The left side of a moving gantry joins two cross beams to the guide below.

Positions are y/z: y back from the beams' front faces, z up from the bench.
- Beams 60 x 60, centres 30/330 and 30/460, each with four M8 threads on a 30 mm square.
- Two guide blocks 45 x 45, centres -155/150 and 3/150, M5 on 30 (y) x 32 (z).
- Feed-nut housing, centre -22/211, M5 on 24 x 40.
- Motor, 56.4 mm square, axis -25/388, pilot 38.1, M4 on a 47.14 square.
- M12 x 1 sensor -46/432; M6 stop screw -48/345; junction box, M4 at -54/282 and -6/282. Under the box, the gantry's M4 earth stud is welded to the outer face at -30/259.
- A 6 mm rib, 196 long and 40 wide, is welded to the inner face from -122/134, rising backward at 56 degrees.

Loads: 300 N weight, 200 N cutting force in any horizontal direction, 2,370 N at the feed nut in a jam. Each millimetre of foot length lengthens the machine. 120 a year.

Every neighbour bolts to one of two parallel faces, so a single 6 mm plate of S235 carries them all. It is laser cut, drilled and tapped, welded to its rib and earth stud, and powder coated with the stud masked, because the coat would insulate it.

The foot runs from y -180 to 28, only 2.5 mm beyond the blocks at each end, because extra length would lengthen the machine. From there the front edge slopes back to y -58, which still backs the whole motor. The rear edge steps out to y 63, just behind the beams.

In its own plane the plate is deep and stiff. Across it, 6 mm alone would bend under a sideways cut, so the slanting rib stiffens the stretch between guide and beams.

The motor's pilot enters a 38.5 mm hole. Sensor, stop, motor and junction box screw into threads in the plate, while blocks, nut housing and beams have clearance holes for alignment.

CAD program (OpenSCAD, mm):

```openscad
/*
Left upright, drawn lying flat: x is the brief's y, and y is the brief's z.

The outer face, for guide blocks, nut housing, motor and junction box, is z = 0; the inner face, for beams and rib, is z = 6.
*/

$fn = 96;

SIDES = [-1, 1];

// The four corners of a hole pattern about x, y.
function grid(x, y, along_x, along_y) =
    [for (i = SIDES, k = SIDES) [x + i * along_x / 2, y + k * along_y / 2]];

MOTOR_HOLES = 47.14;
MOTOR_PILOT = 38.1;
PILOT_HOLE = MOTOR_PILOT + 0.4;
SHAFT_H = 25;
BLOCK_H = 45;
BLOCK_ALONG = 30;
BLOCK_ACROSS = 32;
SENSOR_D = 12;
TUBE = 60;
PLATE = 6;
BEAM = 60;
BEAM_PITCH = 30;
Y_RAIL_Z = 2 * TUBE + BEAM / 2;
Y_SCREW_Z = 211;
JBOX_HOLES = 48;
X_RAIL_Z = [330, 460];
X_SCREW_Z = 388;
GANTRY_TOP = X_RAIL_Z[1] + BEAM / 2;
UPRIGHT = [
    [-180, 126], [28, 126], [28, 212], [63, 296],
    [63, GANTRY_TOP], [-58, GANTRY_TOP], [-58, 390], [-180, 158]
];
Y_BLOCKS = [-155, 3];
Y_NUT = -22;
GANTRY_JBOX = [-30, 282];
// both face the edge of the carriage plate, which runs along the beams
X_SENSOR = [-BLOCK_H - 1, 432];
X_STOP = [-BLOCK_H - PLATE / 2, 345];
HOUSING_ACROSS = 40;
HOUSING_ALONG = 24;
GANTRY_ENDS = [for (z = X_RAIL_Z) each grid(BEAM / 2, z, BEAM_PITCH, BEAM_PITCH)];
Y_BLOCK_BOLTS = [for (y = Y_BLOCKS) each grid(y, Y_RAIL_Z, BLOCK_ALONG, BLOCK_ACROSS)];
Y_NUT_BOLTS = grid(Y_NUT, Y_SCREW_Z, HOUSING_ALONG, HOUSING_ACROSS);

// Each row: diameter, centres
UPRIGHT_HOLES = [
    [9, GANTRY_ENDS],
    [5.5, concat(Y_BLOCK_BOLTS, Y_NUT_BOLTS)],
    [6, [X_STOP]]
];
LEFT_UPRIGHT_HOLES = concat(UPRIGHT_HOLES, [
    [PILOT_HOLE, [[-SHAFT_H, X_SCREW_Z]]],
    [4, grid(-SHAFT_H, X_SCREW_Z, MOTOR_HOLES, MOTOR_HOLES)],
    [SENSOR_D, [X_SENSOR]],
    [4, [for (s = SIDES) [GANTRY_JBOX[0] + s * JBOX_HOLES / 2, GANTRY_JBOX[1]]]]
]);

radius = 6;

// The holes of a table.
module holes(table) {
    for (row = table, spot = row[1])
        translate(spot)
            circle(d = row[0]);
}

// A polygon with its corners rounded, inner and outer alike.
module outline(points, radius) {
    offset(r = -radius)
        offset(r = 2 * radius)
            offset(delta = -radius)
                polygon(points);
}

linear_extrude(height = PLATE)
    difference() {
        outline(UPRIGHT, radius);
        holes(LEFT_UPRIGHT_HOLES);
    }
```
